Four suction cups lift cartons at the end of a robot arm. This part spaces them out under the vacuum manifold, and lets the user move them closer for narrow cartons.

- Manifold: 56 mm across, flat underside; four M5 screws on a 40 mm circle at 45°, 135°, 225° and 315°.
- Cups: 55 mm across, at the same four angles, normally 78 mm from the centre and adjustable from 60 to 80 mm. Each hangs on a threaded tube 10 mm across, clamped from above and below by round nuts of 40 mm.
- Load: 170 N over the four cups, or over two when a carton sits badly.
- About eight lifts a minute, 16 hours a day.
- As light as is sensible; 300 a year.

Only the lines from the centre to the cups carry load, so the plate is a cross. It is cut by laser from 4 mm 6061 and anodised.

The arms are 28 mm wide. A slot of 10.5 mm in each lets the cup's tube slide between radii of 54 and 82 mm, and the clamping nuts bear on the metal beside it.

With the load on two cups, each pulls with 85 N. At the manifold's edge, 50 mm inward, that is 4250 N mm. The fillets make the arm 43 mm wide there, so 43 x 4² / 6 = 115 mm³ sees 37 MPa. At the slot's inner end the arm has only 17.5 mm of metal, with a lever of 24 mm: 44 MPa. Evenly shared, both figures halve.

Large fillets of 36 mm between the arms spread the stress where they meet. The four screw holes are 5.5 mm.

The model, in build123d:

```python
"""Cup plate."""

import math
from build123d import *

CUP_PLATE_T = 4
MANIFOLD_PCD = 40
CUP_R = 78
CLEAR = {3: 3.4, 4: 4.5, 5: 5.5, 6: 6.6, 8: 9, 10: 11}
Z = Vector(0, 0, 1)
CUT = Mode.SUBTRACT
HANGING = (Align.CENTER, Align.CENTER, Align.MAX)


def at(x, y, z, out=Z):
    """A place on a face whose normal is out."""
    return Plane((x, y, z), z_dir=out).location


def polar(r, angle):
    return r * math.cos(math.radians(angle)), r * math.sin(math.radians(angle))


def circle_of(d, angles, z, out=Z):
    """Places on a bolt circle: at the angles given, or so many, evenly spaced and half a step off x."""
    if isinstance(angles, int):
        angles = [(k + 0.5) * 360 / angles for k in range(angles)]
    return [at(*polar(d / 2, a), z, out) for a in angles]


def holes(places, d, depth):
    with Locations(*places):
        Cylinder(d / 2, depth, align=HANGING, mode=CUT)


CUP_ANGLES = (45, 135, 225, 315)

with BuildPart() as plate:
    with BuildSketch():
        for angle in CUP_ANGLES[:2]:
            SlotCenterToCenter(2 * CUP_R + 8, 28, rotation=angle)
        fillet([v for v in vertices() if Vector(v).length < 30], 36)
        with PolarLocations(CUP_R - 10, 4, CUP_ANGLES[0]):
            SlotCenterToCenter(28, 10.5, mode=CUT)
    extrude(amount=-CUP_PLATE_T)
    holes(circle_of(MANIFOLD_PCD, CUP_ANGLES, 0), CLEAR[5], CUP_PLATE_T)

result = plate.part
```
